Both ends of every tooth in a twelve-tooth servo stator need an insulator for the wire to turn round. Heights count from the core's end face, radii from its axis, in mm. The tooth is 10 wide; its shoe ends at 42.5 and the slot bottom lies at 53. Slot liners, 0.25 thick, stand 3 high along both flanks. The winding needle passes through the slot mouths, 3 wide, which wedges then close: they slide in lengthwise between 42.75 and 43.25, beside the tooth, and stand 6 high. The coil, of 0.83 mm wire, lies from 43.25 to 52.65 and builds up 7.7 above whatever it is wound on. At the rear end a flat connection board rests at 14, and two 1 mm pins, at radius 53.9 and 3 to each side of the tooth's middle, take the coil's ends in wraps 1.5 high below the board. The pins are soldered. The rotor space ends at radius 41; a tape closes the outside at 55.65. The winding reaches 155 °C. One shape for both ends is wanted, 288,000 a year.

PPS with 40% glass stands both 155 °C and the heat of soldering, and moulds well in small sections at this number.

The wire runs over a saddle 10 mm wide and 4.5 mm high, rounded 1.5 mm at the edges so that the enamel is not bent sharply. The coil then tops out at 12.2 mm, below the two cheeks, which are 14 mm high and carry the board. The inner cheek starts at radius 41.1, clear of the rotor space. It is 18.2 mm wide, which leaves the needle 3.2 mm between neighbours, and beside the tooth it ends at 42.5, so that the wedges slide past 0.25 mm clear. The outer one is 25 mm wide and ends at 55.6, under the tape.

A 6 mm square opening through the saddle leaves walls of about 2 mm along its flanks in place of a thick lump. The wire bridges the opening. Where the saddle meets the inner and the outer cheek, 4 and 4.8 mm remain; these feet set the cooling time and may hold voids, so the first mouldings must be cut open there.

The outer cheek is cut down by 2 mm over a width of 14 mm, which gives the 1.5 mm wraps room under the board. There the coil's top stands 0.2 mm above the cheek, less than half a wire, so the top turn is still held. The pin holes are 1.08 mm wide and 5 mm deep, for pins set in epoxy; a press fit could crack the PPS.

The model, in build123d:

```python
"""Tooth insulator. It stands on the end of a tooth, located by the ends of two liners: a saddle for the wire between two cheeks, which carry the connection board."""

import math
from build123d import *

TEETH = 12
BORE_R = 41
SHOE_BACK = 42.5
SLOT_BOTTOM = 53
TOOTH_W = 10
SLOT_MOUTH = 3
LINER_T = 0.25
WEDGE_T = 0.5
COIL_FROM, COIL_TO = SHOE_BACK + LINER_T + WEDGE_T, SLOT_BOTTOM - LINER_T - 0.1
SADDLE_H, SADDLE_R, CHEEK_H, CHEEK_R, CHEEK_W, CHEEK_NOTCH = 4.5, 1.5, 14, 55.6, 25, 14
PIN_D = 1
PIN_X = 53.9
PIN_Y = 3
PIN_DEPTH = 5
PIN_FLOOR, PIN_PLAY = CHEEK_H - 2, 0.08  # the pins are set in epoxy, since a press fit would crack the PPS


def polar(r, angle):
    return r * math.cos(math.radians(angle)), r * math.sin(math.radians(angle))


def turned(point, angle):
    c, s = polar(1, angle)
    return point[0] * c - point[1] * s, point[0] * s + point[1] * c


PIN_PLACES = [(PIN_X, -PIN_Y), (PIN_X, PIN_Y)]


def from_front(points, z):
    return [Location((x, y, z)) for x, y in points]


def slot_side(x, gap):
    """The point at x along the first tooth that lies on the side of a gap in the middle of the slot."""
    return x, (x * math.sin(math.pi / TEETH) - gap / 2) / math.cos(math.pi / TEETH)


def other_side(points):
    """The same points on the far side of the slot, in the opposite order."""
    return [turned((x, -y), 360 / TEETH) for x, y in points[::-1]]


def slot_wall(inset=0):
    """The wall of the slot between the first two teeth, from the tip of one shoe round to the other."""
    shoe, flank, bottom = SHOE_BACK + inset, TOOTH_W / 2 + inset, SLOT_BOTTOM - inset
    side = [(shoe, slot_side(SHOE_BACK, SLOT_MOUTH)[1]), (shoe, flank), (bottom, flank)]
    return [*side, slot_side(bottom, 0), *other_side(side)]


with BuildPart() as insulator:
    with BuildSketch(Plane.YZ.offset(SHOE_BACK)) as saddle:
        Rectangle(TOOTH_W, SADDLE_H, align=(Align.CENTER, Align.MIN))
        fillet(saddle.vertices().group_by(Axis.Y)[-1], SADDLE_R)
    extrude(amount=SLOT_BOTTOM - SHOE_BACK)
    with BuildSketch():
        for x, width in ((SHOE_BACK, 2 * slot_wall()[0][1] - 1.5), (COIL_FROM, TOOTH_W)):
            with Locations((x, 0)):
                Rectangle(5, width, align=(Align.MAX, Align.CENTER))
        for x, width in ((SLOT_BOTTOM, CHEEK_W), (COIL_TO, TOOTH_W)):
            with Locations((x, 0)):
                Rectangle(5, width, align=(Align.MIN, Align.CENTER))
        Circle(CHEEK_R, mode=Mode.INTERSECT)
        Circle(BORE_R + 0.1, mode=Mode.SUBTRACT)
    extrude(amount=CHEEK_H, taper=0.6)
    with BuildSketch(Plane.XY.offset(SADDLE_H)):
        with Locations(((COIL_FROM + COIL_TO) / 2, 0)):
            RectangleRounded(6, 6, 1)
    extrude(amount=-SADDLE_H, taper=2, mode=Mode.SUBTRACT)
    # A notch in the outer cheek, with holes for two terminal pins
    with Locations((PIN_X, 0, PIN_FLOOR)):
        Box(6, CHEEK_NOTCH, CHEEK_H, align=(Align.CENTER, Align.CENTER, Align.MIN), mode=Mode.SUBTRACT)
    with Locations(*from_front(PIN_PLACES, PIN_FLOOR)):
        Cylinder((PIN_D + PIN_PLAY) / 2, PIN_DEPTH, align=(Align.CENTER, Align.CENTER, Align.MAX), mode=Mode.SUBTRACT)

result = insulator.part
```
